A rod antenna needs a small seat on the side of a robot's roof bracket. The bracket is a 50 mm square aluminium tube. The antenna stands upright with its axis 9 mm from the tube's side face and 13 mm from the tube's end; its seat, the datum, lies 16 mm below the tube's top. The antenna has a 13 mm body, a 6.35 mm thread that reaches 12 mm down, and a nut 2.5 mm thick. It is 186 mm tall, and a branch or a hand may push its tip with 20 N from any side. It stays outdoors all year. Only five a year are made.

The seat is a small plate welded by one edge to the tube, so it is 6061-T6 like its neighbour. It sticks out 22 mm, which puts 13 mm of plate beyond the antenna's axis and supports the whole body. At 24 mm wide it ends 1 mm short of the tube's end, and the free corners are rounded to 5 mm. The body stands only 2.5 mm from the tube, so a 3 mm fillet along the whole top edge would lift it off its seat. On top, weld only 7 mm at each end of the edge and leave the middle 10 mm bare; underneath, weld the full 24 mm. A 3 mm fillet then stays 1.3 mm clear of the body. The welds come when the plate joins the tube, so the program gives them as a comment.

The push makes 20 N x 186 mm = 3.7 N m. With 6 mm of thickness, the weakest section, through the hole, has 104 mm³ and sees 36 MPa. The antenna's 12 mm thread still passes plate and nut with 3.5 mm to spare.

The single hole is 6.6 mm, an easy fit for the thread. Laser cutting gives hole and outline together; nothing needs bending or machining.

The part in CadQuery (millimetres):

```python
"""Antenna tab."""

import cadquery as cq

BEAM = 50
ROOF_RAIL_X = 867
ROD_X = 833
TAB_T = 6
TAB_L = 22
TAB_W = 24

# The edge on the tube gets 3 mm fillets: on top only 7 at each end, clear of the antenna's body, and underneath all along
edge = ROOF_RAIL_X - BEAM / 2 - ROD_X
tab = (
    cq.Workplane("XY", origin=(edge - TAB_L, 0, -TAB_T))
    .box(TAB_L, TAB_W, TAB_T, centered=(False, True, False))
    .edges("|Z and <X")
    .fillet(5)
    .faces(">Z")
    .workplane(origin=(0, 0, 0))
    .hole(6.6)  # SMA bulkhead
)

result = tab
```
